The driven axle of a rubber-powered toy car takes its torque through this gear. The axle is a cross of two strips, each 8 mm wide and 3 mm thick and cut to within 0.1 mm. Its shoulders stand 9 mm apart and also shut in a 3 mm collar on each side of the gear. The mating gear has 13 teeth of module 1.5 and a 20° pressure angle, with its axis 19.8 mm away, and both turn at the same speed. Their bearings have 0.25 mm of radial play. At the peak a tooth takes 4.8 N. The gear runs dry or waxed, indoors; 1,000 a year.

Equal speeds mean 13 teeth here too. Their pitch circles would touch at 19.5 mm, and the 19.8 mm between the axes leaves 0.3 mm for bearing play. The teeth are cut for 0.2 mm of backlash as well, so they don't bind.

The shoulders leave exactly 3 mm, so the gear is laser-cut from 3 mm MDF, which has no grain to weaken some of the teeth. At its root a tooth is 2.05 mm thick and it is 3.4 mm high: 4.8 × 3.4 / (3 × 2.05² / 6) = 8 MPa, about a third of the board's strength.

The hole is a cross with arms 8.2 x 3.1 mm, which clears the strips even when both are cut tight. It has no gripping ribs, because the shoulders already hold the gear in place. About 3.5 mm of board remains between the hole's corners and the tooth roots.

CAD program (CadQuery, mm):

```python
"""Pinion."""

import cadquery as cq
from math import acos, cos, degrees, pi, radians, sin, tan

BOARD = 3  # set to each batch of board as measured: every slot follows it
CROSS = 8  # width of the two strips that make a cross shaft
CROSS_ROOM, ARM_ROOM = 0.2, 0.1  # a cross hole's walls clear a strip's width and thickness, even with both cut 0.1 tight
MODULE, PRESSURE_ANGLE, BACKLASH = 1.5, 20, 0.2
PINION_TEETH = 13  # pinion and idler


def polar(radius, angle):
    return radius * cos(radians(angle)), radius * sin(radians(angle))


def cross_hole():
    """The hole that keys a disc to two crossed strips. The pinion is shut in by the shoulders, and has no crush ribs."""
    width, thickness = CROSS + CROSS_ROOM, BOARD + ARM_ROOM
    return (
        cq.Workplane("XY")
        .box(width, thickness, BOARD)
        .union(cq.Workplane("XY").box(thickness, width, BOARD))
    )


def teeth_outline(teeth):
    """A spur gear with a tooth on +x; the flanks run radially below the base circle."""
    pitch_r = MODULE * teeth / 2
    base_r = pitch_r * cos(radians(PRESSURE_ANGLE))
    root_r, tip_r = pitch_r - 1.25 * MODULE, pitch_r + MODULE
    mid_r = pitch_r + MODULE / 4

    def involute(r):
        angle = acos(min(base_r / r, 1))
        return tan(angle) - angle

    def flank(r, tooth, side):
        half = (pi * MODULE - BACKLASH) / (4 * pitch_r) + involute(pitch_r) - involute(r)
        return polar(r, 360 * tooth / teeth + side * degrees(half))

    outline = cq.Workplane("XY").moveTo(*flank(root_r, 0, -1))
    for n in range(teeth):
        outline = (
            outline.lineTo(*flank(base_r, n, -1))
            .threePointArc(flank(mid_r, n, -1), flank(tip_r, n, -1))
            .threePointArc(polar(tip_r, 360 * n / teeth), flank(tip_r, n, 1))
            .threePointArc(flank(mid_r, n, 1), flank(base_r, n, 1))
            .lineTo(*flank(root_r, n, 1))
            .threePointArc(polar(root_r, 360 * (n + 0.5) / teeth), flank(root_r, (n + 1) % teeth, -1))
        )
    return outline.close()


result = teeth_outline(PINION_TEETH).extrude(BOARD / 2, both=True).cut(cross_hole())
```
